Two soft water lines run from a gripper head up past a robot's turning wrist. This part holds them away from the wrist and keeps any tug off the head's fittings. Datum: the arm's face, on its axis; Y points to the rear.

- Mount: a 40 mm disc, 6 mm thick, under the arm's face, with an M3 thread in its rim at the rear, 3 mm down.
- Lines: silicone, 4 mm outside, 2 mm bore, upright at X ±5.5 mm, Y 50 mm. The wrist is 90 mm in diameter.
- A separate clamp closes on the lines from behind at Y 50 mm. One M3 screw on the centre line passes through both parts.
- Each line must resist a 2 N tug and stay open at -0.7 bar.
- Room: from the arm's face to 11 mm below it.
- Splashes of fresh water. 10 a year.

Both lines tugged at once give 4 N × 30 mm = 120 N mm at the disc's rim, less than 1 MPa in an arm 12 mm wide and 10 mm high. PA12 is ample, and powder printing makes the grooves and the long screw hole without tooling for ten parts a year.

The front is hollowed to fit the disc's rim. A lip reaches 3 mm under the disc, so the bracket cannot swing round on its single screw.

At the rear the arm widens to a 20 mm jaw with half of each groove. With the clamp closed, a groove is an oval of 5 × 3 mm. It squeezes the 4 mm line by 1 mm to grip it, but its outline of 13.4 mm is longer than the line's 12.6 mm, so the rubber can spread sideways and the bore stays open. The groove mouths flare by 0.3 mm to spare the lines.

The model, in build123d:

```python
"""Hose bracket. It lies on the rim of the disc under the arm's face, with a lip under the disc."""

from build123d import *

EDGE = 0.3  # broken edges and lead-ins
ARM_D, ARM_T = 40, 6
HOSE_X, HOSE_Y = 5.5, 50
GROOVE_W, GROOVE_H = 5, 3  # an oval: it flattens the line, and leaves it room to spread with its bore open
BRACKET_W, BRACKET_H, BRACKET_LIP, JAW_W, JAW_T = 12, 10, 3, 20, 4
CLAMP_PLAY = 0.3
CLAMP_ROUND = 1
M3_CLEAR = 3.4
TOP = (Align.CENTER, Align.CENTER, Align.MAX)


def clamp_holes():
    """The grooves for both lines, and the way of the screw between them; the arm face is z = 0."""
    with BuildPart() as holes:
        for x in (-HOSE_X, HOSE_X):
            for z, grow in ((-BRACKET_H, EDGE), (EDGE - BRACKET_H, 0), (-EDGE, 0), (0, EDGE)):
                with BuildSketch(Plane.XY.offset(z)):
                    with Locations((x, HOSE_Y)):
                        SlotOverall(GROOVE_W + 2 * grow, GROOVE_H + 2 * grow)
            loft(ruled=True)
        with BuildSketch(Plane.XZ):
            with Locations((0, -ARM_T / 2)):
                Circle(M3_CLEAR / 2)
        extrude(amount=-HOSE_Y - JAW_T)
    return holes.part


with BuildPart() as bracket:
    with BuildSketch() as outline:
        with Locations((0, HOSE_Y)):
            Rectangle(BRACKET_W, HOSE_Y - ARM_D / 2 + BRACKET_LIP, align=(Align.CENTER, Align.MAX))
            Rectangle(JAW_W, JAW_T, align=(Align.CENTER, Align.MAX))
        fillet(outline.vertices().group_by(Axis.Y)[1], CLAMP_ROUND)
    extrude(amount=-BRACKET_H)
    Cylinder(ARM_D / 2, ARM_T + CLAMP_PLAY, align=TOP, mode=Mode.SUBTRACT)
    add(clamp_holes(), mode=Mode.SUBTRACT)

result = bracket.part
```
